A doll robot needs its visible forearm and right hand, smooth and childlike. They turn together about the forearm's axis. Distances are from the elbow.

They ride on a hub, 13.96 mm across, from 87 to 97 mm, with a radial M2 thread at 91 mm, which is at -90° when the hand is at mid-turn. The hub's end face may set the position. A fixed ring, 36.4 mm across, ends at 33.5 mm. Inside, the fixed mechanism is 32 mm across up to 37 mm, then 26 mm, and 24.6 mm from 72.5 to 81.3 mm. Its leads bulge to about 29 mm across near 47 mm. A potentiometer follows, within 23 mm up to 85.3 mm and 15 mm across from there to 86.3 mm.

Two fixed pins, 1.5 mm thick and 14.3 mm from the axis at ±103°, stand up from 37 to 41 mm and must stop the turning just past ±90°.

The hand holds a 200 g toy about 108 mm out; its fingers need not move. The tips may reach 140 mm. Keep it light, as the elbow has little torque to spare. Children touch it. Two a year.

A hand-shaped hollow piece, wanted twice a year, suits neither lathe nor mill, and a mould is out of proportion. I sinter it in PA12, forearm and hand in one; the loose powder comes out through the mouth.

The wall is about 1.6 mm along the forearm to spare the elbow. The mouth is 33.4 mm inside, 0.7 mm off the mechanism, and starts 0.6 mm past the fixed ring. The hand, about 127 mm out at the tips, has a hollow for the toy and a 3.2 mm gap between thumb and fingers, with their edges rounded.

Sintered bores aren't accurate enough for the hub. The 14 mm seat is therefore bored afterwards, true to the mouth and 9 mm long. Its floor stops on the hub's end, and one M2 screw from the side holds the shell.

A lug of 3 × 4 × 3 mm inside the mouth runs 0.6 mm above the mechanism's foot and meets the two pins at about ±92°.

The part in CadQuery (millimetres):

```python
"""Forearm shell."""

import math
import cadquery as cq

EDGE = 0.3  # lead-in at the mouth
CLEARANCE = {1.6: 1.8, 2: 2.2, 2.5: 2.7, 3: 3.4}
COUNTERBORE = {1.6: 3.3, 2: 4.2, 2.5: 4.8}
BAR_END = 31
END_RING_D, END_RING_T, END_RING_RECESS = 36.4, 2.5, 0.5
FRAME_FOOT_D = 32
FRAME_FOOT_T = 4
FRAME_START = BAR_END + END_RING_T - END_RING_RECESS
HUB_D = 14
HUB_Z = (87, 97)
SPINDLE_END = 95
SHELL_SCREW_Y = 11.5
HUB_MIDDLE = (HUB_Z[0] + SPINDLE_END) / 2
SHELL_LUG = (3, 4, 3)
SHELL_LUG_AT = (13.7, 37.6)
SHELL_GAP, SHELL_MOUTH, COLLAR_END = 0.6, FRAME_FOOT_D + 1.4, 38  # the shell runs clear of end ring and frame
SHELL_START = BAR_END + END_RING_T + SHELL_GAP
SHELL_ROWS = [
    ((-17.5, 37), (17.5, 37), 17.5, 2), ((-17, 46), (17, 46), 17, 2), ((-16.5, 55), (16.5, 55), 16.5, 2),
    ((-15.9, 64), (15.9, 64), 15.9, 2), ((-15.2, 73), (15.2, 73), 15.2, 2), ((-14.6, 81), (14.9, 80.5), 14.6, 2),
    ((-15.6, 88), (16.9, 86), 14.1, 2.1), ((-18.2, 95), (19, 91), 13.4, 2.3), ((-18.8, 103), (20.9, 95.5), 12.6, 2.5),
    ((-14.6, 110.3), (22.6, 100), 11.8, 2.6), ((-7.8, 116.2), (24.1, 104), 10.9, 2.6), ((-0.2, 120.8), (25.4, 108), 9.8, 2.6),
    ((7.6, 124.5), (26.3, 111.5), 8.5, 2.6), ((15.4, 126.6), (26.9, 114.6), 6.6, 2.6), ((22.6, 126), (27.2, 117.6), 3.4, 2.6)]
PALM_HOLLOW = [(15, (5.5, 105.5), 8.6), (7, (7.2, 108), 7), (-2, (7.5, 111.5), 4.6), (-15, (7.5, 112.5), 4.2)]  # y, centre, radius
THUMB_GAP, THUMB_GAP_LINE, PALM_BLEND, FINGER_BLEND = 3.2, ((7.5, 113.4), (32, 124.6)), 1.5, 1
SHELL_INSIDE = [(SHELL_MOUTH + 2 * EDGE, SHELL_START), (SHELL_MOUTH, SHELL_START + EDGE), (SHELL_MOUTH, FRAME_START + FRAME_FOOT_T), (31.6, COLLAR_END),
                (27.3, 73.5), (25.8, 81.5), (24.2, 86)]
HUB_SEAT = [(HUB_D + 3, 86.5), (HUB_D, 88), (HUB_D, HUB_Z[1])]  # bored after sintering; its floor stops on the hub


def polar(radius, angle):
    return radius * math.cos(math.radians(angle)), radius * math.sin(math.radians(angle))


PX = (1, 0, 0)
PY = (0, 1, 0)
NY = (0, -1, 0)


def turned(outline):
    """A solid turned about Z from (diameter, height) pairs."""
    points = [(0, outline[0][1]), *((d / 2, h) for d, h in outline), (0, outline[-1][1])]
    return cq.Workplane("XZ").polyline(points).close().revolve()


def limb_section(outer, inner, half, fullness):
    """A rounded section between two edges of the limb: fullness 2 is an ellipse."""
    a, b = cq.Vector(outer[0], 0, outer[1]), cq.Vector(inner[0], 0, inner[1])
    ring = [cq.Vector(*polar(1, 22.5 * k)) for k in range(17)]
    ring = [p * (abs(p.x) ** fullness + abs(p.y) ** fullness) ** (-1 / fullness) for p in ring]
    points = [(a + b) * 0.5 + (b - a) * (0.5 * p.x) + cq.Vector(0, half * p.y, 0) for p in ring]
    up, lean = cq.Vector(0, half * math.pi / 8, 0), (b - a) * 0.001
    halves = ((points[:9], [up - lean, up * -1 - lean]), (points[8:], [lean - up, lean + up]))
    return cq.Wire.assembleEdges(
        [cq.Edge.makeSpline(side, tangents=ways, parameters=list(range(9)), scale=False) for side, ways in halves])


def with_half_steps(rows):
    """The rows, and one more between each two on a smooth curve through them."""
    flat = [(*outer, *inner, half, fullness) for outer, inner, half, fullness in rows]
    before, after = ([2 * u - v for u, v in zip(end, near)] for end, near in (flat[:2], flat[:-3:-1]))
    padded, out = [before, *flat, after], [flat[0]]
    for k, row in enumerate(flat[1:]):
        out += [[(9 * (b + c) - a - d) / 16 for a, b, c, d in zip(*padded[k:k + 4])], row]
    return [(row[:2], row[2:4], *row[4:]) for row in out]


# The thumb gap's plane starts at the palm and has x along the gap
(gap_x, gap_z), (gap_end_x, gap_end_z) = THUMB_GAP_LINE
GAP_LENGTH = math.hypot(gap_end_x - gap_x, gap_end_z - gap_z)
GAP_PLANE = cq.Plane((gap_x, 0, gap_z), (gap_end_x - gap_x, 0, gap_end_z - gap_z), NY)


def rims_thumb_gap(edge):
    """Whether an edge bounds the walls of the thumb gap, leaving out the lines where its round end begins."""
    points = [GAP_PLANE.toLocalCoords(p) for p in edge.positions([0, 0.5, 1])]
    on_wall = all(abs(math.hypot(min(p.x, 0), p.y) - THUMB_GAP / 2) < 0.01 for p in points)
    return on_wall and any(abs(p.x) > 0.01 for p in points)


def make_forearm_shell():
    limb = cq.Solid.makeLoft([limb_section(*row) for row in with_half_steps(SHELL_ROWS)])
    collar = turned([(END_RING_D, SHELL_START), (END_RING_D, COLLAR_END - 0.5), (END_RING_D - 1, COLLAR_END)])
    shell = cq.Workplane(obj=limb).union(collar)

    hollow = cq.Solid.makeLoft(
        [cq.Workplane(cq.Plane((x, y, z), PX, PY)).circle(radius).val() for y, (x, z), radius in PALM_HOLLOW])
    shell = shell.cut(cq.Workplane(obj=hollow))
    # both mouths of the hollow
    shell = shell.edges().filter(lambda e: abs(e.Center().y) > 5 and e.Center().z > 90).fillet(PALM_BLEND)

    thumb_gap = (
        cq.Workplane(GAP_PLANE)
        .center(GAP_LENGTH / 2, 0)
        .slot2D(GAP_LENGTH + THUMB_GAP, THUMB_GAP)
        .extrude(END_RING_D, both=True)
    )
    shell = shell.cut(thumb_gap)
    shell = shell.edges().filter(rims_thumb_gap).fillet(FINGER_BLEND)

    shell = shell.cut(turned(SHELL_INSIDE + HUB_SEAT))
    # meets the two pins in the frame's foot
    lug = cq.Workplane("XY").box(*SHELL_LUG, centered=(False, True, False)).translate((SHELL_LUG_AT[0], 0, SHELL_LUG_AT[1]))
    shell = shell.union(lug)

    screw_seat = (0, -SHELL_SCREW_Y, HUB_MIDDLE)
    screw_head = cq.Workplane("XZ", origin=screw_seat).circle(COUNTERBORE[2] / 2).extrude(5)
    screw_hole = cq.Workplane("XZ", origin=screw_seat).circle(CLEARANCE[2] / 2).extrude(-5)
    return shell.cut(screw_head).cut(screw_hole)


result = make_forearm_shell()
```
